Cover for a three-stage gear case, 120 a year. It closes the case, holds one end of three shafts and carries the motor.

Datum: output axis, joint face; x toward the motor, in mm. Gears fill the case up to 2 below the joint.

- Output, x 0: ball bearing 100 x 18, shaft seal 85 x 10; 4 kN.
- x 107.5 and 193.5: bearings 52 x 15, shafts end inside; 7 and 4 kN.
- Motor, x 276: flange face 26 above the joint, spigot 130 x 3.5, four M10 on 165; 22 kg overhung. Its 35 mm pinion passes through. The motor has its own shaft seal; liquid gasket seals its flange and the joint.
- Case: M8 threads at (-80, ±80), (110, ±97), (225, ±97), (360, ±82); 8 mm dowels at (-60, 94), (338, -94).

Bearings need 0.4 end play. Any cover must fit any case. Shafts lie level, x horizontal, either long edge up; oil stands near shaft height and must be filled, checked and drained.

Bosses of three heights on one plate make this a casting. Grey iron in sand suits 120 a year, damps gear noise and gives firm bearing seats.

The plate is 488 x 212 mm and 14 thick, with 2 mm spot faces under screws and plugs. Bosses rise to 31 mm at the output, 22 at the pinion shafts and 26 at the motor. The pinion seats are blind, so two shafts need no seals. All seats are 0.4 deeper than their bearings, for the end play. The motor's pinion passes a 60 mm hole.

Joint, bearing seats and dowel holes are cut in one set-up, as gear centres depend on them. The motor's recess, which centres the first pinion, is bored from the other face, with the cover located by its dowel holes. One dowel has a round hole; the other has a slot, 10 x 8.02 mm, that points at the first. It fixes the angle but forgives the distance, so covers interchange.

Two M16 x 1.5 holes at (62, ±76) swap drain and breather when the unit is turned over. A third at (-82, 0) shows the level.

CAD program (FreeCAD, mm):

```python
"""Reducer cover."""

import math
import FreeCAD as App
import Part
from FreeCAD import Vector

X = Vector(1, 0, 0)
Z = Vector(0, 0, 1)
SIDES = (1, -1)  # signs of y
CLEAR = {3: 3.4, 4: 4.5, 5: 5.5, 6: 6.6, 8: 9, 10: 11, 12: 13.5, 16: 18}  # clearance holes by thread
PITCH = {3: 0.5, 4: 0.7, 5: 0.8, 6: 1, 8: 1.25, 10: 1.5, 12: 1.75, 16: 2, 20: 2.5}
LEAD_IN = 0.8
DRAFT = 1.5
SLIP = 0.1
END_PLAY = 0.4
STAGE_1, STAGE_2, STAGE_3 = (1.5, 21, 89), (2, 17, 69), (2.5, 17, 69)  # module, pinion, wheel; straight teeth
CENTRES = [m * (pinion + wheel) / 2 for m, pinion, wheel in (STAGE_1, STAGE_2, STAGE_3)]
SLOW_X, FAST_X, MOTOR_X = CENTRES[2], sum(CENTRES[1:]), sum(CENTRES)
CORNER_FILLET = 2
CASE_H, CASE_END, CASE_CORNER = 212, 382, 35
CASE_SCREWS = [(x, s * y) for x, y in ((-80, 80), (110, 97), (225, 97), (360, 82)) for s in SIDES]
CASE_DOWELS, DOWEL = ((-60, 94), (338, -94)), (8, 20)
DOWEL_SLOT = (10, 8.02)  # the first dowel locates the cover; the second only clocks it, in a slot that points at the first
DOWEL_LINE = Vector(*CASE_DOWELS[1]) - Vector(*CASE_DOWELS[0])
PINION_BALL, OUTPUT_BALL, OUTPUT_SEAL = (25, 52, 15), (65, 100, 18), (65, 85, 10)  # 6205, 6013
RELIEF = (42, 1.5)
PINION_BOSS, OUTPUT_BOSS = (72, 22), (124, 31)  # diameter, height
LID_T, LID_PAD, LID_HOLE, LID_THREAD, LID_SPOT = 12, 26, 60, 16, 2
SCREW_SPOT, PLUG_SPOT = 15, 24
PLUGS = ((62, 76), (62, -76))  # drain and breather change places, as the reducer is turned over for the other side
LEVEL_PLUG = (-82, 0)  # level with the shafts: the gears are too slow to splash, so the bearings dip in the oil
MOTOR_FLANGE = 200
MOTOR_PCD = 165
MOTOR_SPIGOT = 130
MOTOR_RECESS = 4


def seat(d, depth, mouth, way):
    """The room of a bored seat from its mouth along way, with its lead-in."""
    lead_in = Part.makeCone(d / 2 + LEAD_IN, d / 2, LEAD_IN, mouth, way)
    bore = Part.makeCylinder(d / 2, depth - LEAD_IN, mouth + way * LEAD_IN, way)
    return lead_in.fuse(bore).removeSplitter()


def case_flange(z, inset):
    """The outline of the flange at height z, drawn in by inset."""
    left, right = -CASE_H / 2 + CASE_CORNER, CASE_END - CASE_CORNER
    y = CASE_H / 2 - CASE_CORNER
    corners = ((right, y, 0), (left, y, 90), (left, -y, 180), (right, -y, 270))
    arcs = [Part.makeCircle(CASE_CORNER - inset, Vector(cx, cy, z), Z, a, a + 90) for cx, cy, a in corners]
    edges = []
    for i, arc in enumerate(arcs):
        following = arcs[(i + 1) % 4]
        edges += [arc, Part.makeLine(arc.Vertexes[-1].Point, following.Vertexes[0].Point)]
    return Part.Wire(edges)


def cast_boss(d, height, x=0):
    foot = d / 2 + height * math.tan(math.radians(2 * DRAFT))
    return Part.makeCone(foot, d / 2, height, Vector(x, 0, 0))


def boss_feet(casting):
    # the flange's own corners are the only smaller arcs at this height
    return [
        edge
        for edge in casting.Edges
        if abs(edge.CenterOfMass.z - LID_T - LID_SPOT) < 1e-4
        and isinstance(edge.Curve, Part.Circle)
        and edge.Curve.Radius > CASE_CORNER
    ]


def cover_blank():
    """The cast cover above its joint face."""
    height = LID_T + LID_SPOT
    inset = height * math.tan(math.radians(DRAFT))
    flange = Part.makeLoft([case_flange(0, 0), case_flange(height, inset)], True, True)
    bosses = [
        cast_boss(*OUTPUT_BOSS),
        cast_boss(*PINION_BOSS, SLOW_X),
        cast_boss(*PINION_BOSS, FAST_X),
        cast_boss(MOTOR_FLANGE, LID_PAD, MOTOR_X),
    ]
    casting = flange.multiFuse(bosses).removeSplitter()
    return casting.makeFillet(CORNER_FILLET, boss_feet(casting))


def through_hole(d, x, y):
    return Part.makeCylinder(d / 2, OUTPUT_BOSS[1] + 2, Vector(x, y, -1))


def spot(d, x, y):
    return Part.makeCylinder(d / 2, OUTPUT_BOSS[1], Vector(x, y, LID_T))


cover = cover_blank()

cover = cover.cut(through_hole(OUTPUT_SEAL[1], 0, 0))
cover = cover.cut(seat(OUTPUT_BALL[1], OUTPUT_BALL[2] + END_PLAY, Vector(0, 0, 0), Z))
for x in (SLOW_X, FAST_X):
    cover = cover.cut(seat(PINION_BALL[1], PINION_BALL[2] + END_PLAY, Vector(x, 0, 0), Z))
    cover = cover.cut(Part.makeCylinder(RELIEF[0] / 2, PINION_BALL[2] + RELIEF[1], Vector(x, 0, 0)))

# IEC flange FF165
cover = cover.cut(through_hole(LID_HOLE, MOTOR_X, 0))
cover = cover.cut(seat(MOTOR_SPIGOT + SLIP, MOTOR_RECESS, Vector(MOTOR_X, 0, LID_PAD), -Z))
for angle in (45, 135, 225, 315):
    a = math.radians(angle)
    point = Vector(MOTOR_X + MOTOR_PCD / 2 * math.cos(a), MOTOR_PCD / 2 * math.sin(a), LID_PAD)
    cover = cover.cut(Part.makeCylinder(10 / 2, LID_THREAD, point, -Z))  # M10
    cover = cover.cut(Part.makeCylinder(8.5 / 2, LID_THREAD + 3 * PITCH[10], point, -Z))

for x, y in CASE_SCREWS:
    cover = cover.cut(through_hole(CLEAR[8], x, y))
    cover = cover.cut(spot(SCREW_SPOT, x, y))
for x, y in (*PLUGS, LEVEL_PLUG):
    cover = cover.cut(through_hole(16, x, y))  # M16 x 1.5
    cover = cover.cut(spot(PLUG_SPOT, x, y))

cover = cover.cut(through_hole(DOWEL[0], *CASE_DOWELS[0]))
r = DOWEL_SLOT[1] / 2
h = DOWEL_SLOT[0] / 2 - r
outline = Part.Wire([
    Part.Arc(Vector(h, -r, 0), Vector(h + r, 0, 0), Vector(h, r, 0)).toShape(),
    Part.makeLine(Vector(h, r, 0), Vector(-h, r, 0)),
    Part.Arc(Vector(-h, r, 0), Vector(-h - r, 0, 0), Vector(-h, -r, 0)).toShape(),
    Part.makeLine(Vector(-h, -r, 0), Vector(h, -r, 0)),
])
slot = Part.Face(outline).extrude(Z * (LID_T + LID_SPOT))
slot.Placement = App.Placement(Vector(*CASE_DOWELS[1]), App.Rotation(X, DOWEL_LINE))
cover = cover.cut(slot)

result = cover.removeSplitter()
Part.show(result)
```
